Two small servo motors inside a robot's forearm drive belts to its wrist. Each needs a mount that lets a fitter set the belt's tension.

From the motor's axis, with x pointing away from the driven pulley:
- Motor: 40 mm square, 30 mm spigot 2.5 mm high, four plain 4.5 mm holes on a 46 mm circle, at 45° to x.
- Forearm: three M4 threads at (39, 0), (-31, 15) and (-31, -15).
- One of the two motors sits in a pocket from x = -45 to 52 mm, 50 mm wide, with 7 mm corners.
- The other sits in a channel 56 mm wide, which ends in a half circle about x = 26 mm.
- The motor must shift 1.5 mm each way along x.
- The belt pulls with up to 400 N and runs close above the mount. Near the motor its two runs lie 13 to 18 mm either side of the x axis, their lower edge 10 mm above the forearm's face in the pocket and 17 mm at the other motor.
- Dry, closed room.
- Two per robot, 400 a year.

The belt runs just above, so the mount has to be flat and thin: a 4 mm S235 plate, cut by laser. The motor's own holes are plain, which puts the threads here. Four M4 holes are tapped in the plate, and the motor's spigot centres in a 30.2 mm bore.

Three slots, 4.5 mm wide with 3 mm between end centres, take the screws into the forearm and run along the belt. They give the 1.5 mm each way. Two of them lie at y = ±8 mm, between the belt's runs: their screws' 7 mm heads end 1.5 mm short of the belt, and a key goes straight in. At y = ±15 mm, where the forearm's threads are now, the screws would sit right under the belt, which in the pocket passes only 1.5 mm over their heads, so no key would go straight in once the belt is on. The forearm's designer is therefore asked to move these two threads in from y = ±15 to ±8 mm, at both motors; the plate doesn't fit them where they are. Once tightened, friction holds the tension: three M4 screws at about 4 kN each, with a coefficient of 0.12, resist 1.4 kN against the belt's 400 N.

The outline is 86 by 46 mm and narrows toward the single screw. In the pocket it keeps 2 mm at the sides and at least 3.5 mm at the ends when shifted fully, and in the channel over 4 mm, so one plate serves both motors. It is zinc plated, since paint under the screws would creep and slacken the belt.

CAD program (build123d, mm):

```python
"""Wrist motor plate."""

from collections import namedtuple
from build123d import *

UP = (0, 0, 1)
STANDING, HANGING = (Align.CENTER, Align.CENTER, Align.MIN), (Align.CENTER, Align.CENTER, Align.MAX)


def ring(face, circle, count, start=0):
    return [face * Rot(0, 0, start + k * 360 / count) * Pos(circle / 2, 0) for k in range(count)]


CLEAR = {3: 3.4, 4: 4.5, 5: 5.5, 6: 6.6, 8: 9, 10: 11, 12: 13.5, 16: 18}
Motor = namedtuple("Motor", "frame length pilot spigot circle screw shaft reach grams name")
SERVO = "AC servo motor 220 V {}, top speed {} rpm, with shaft seal, 24 V brake {} N m and 17-bit absolute encoder"
MOTOR_100W = Motor(40, 96, 30, 2.5, 46, 4, 8, 22, 600, SERVO.format("100 W, 0.32 N m, 40 frame", 6000, 0.38))
MOTOR_PLATE = 4
WRIST_PLATE_SCREWS = [Pos(39, 0), Pos(-31, -8), Pos(-31, 8)]  # the pair lies between the belt's runs, in reach of a key


def disc(d, low, high, at=Pos(), mode=Mode.ADD):
    with Locations(at * Pos(0, 0, low)):
        Cylinder(d / 2, high - low, align=STANDING, mode=mode)


def holes(places, d, depth):
    with Locations(*places):
        Cylinder(d / 2, depth, align=HANGING, mode=Mode.SUBTRACT)


def cut_plate(corners, thickness, radius=0):
    with BuildSketch() as blank:
        with BuildLine():
            Polyline(*corners, close=True)
        make_face()
        if radius:
            fillet(blank.vertices(), radius)
    extrude(blank.sketch, thickness, dir=UP)


motor = MOTOR_100W
corners = [(-39, -23), (28, -23), (47, -7), (47, 7), (28, 23), (-39, 23)]
slots = WRIST_PLATE_SCREWS

with BuildPart() as base:
    cut_plate(corners, MOTOR_PLATE, 3)
    disc(motor.pilot + 0.2, 0, MOTOR_PLATE, mode=Mode.SUBTRACT)
    holes(ring(Pos(0, 0, MOTOR_PLATE), motor.circle, 4, 45), motor.screw, MOTOR_PLATE)
    with BuildSketch():  # slots, to tighten the belt
        with Locations(*slots):
            SlotCenterToCenter(3, CLEAR[4])
    extrude(amount=MOTOR_PLATE, mode=Mode.SUBTRACT)

result = base.part
```
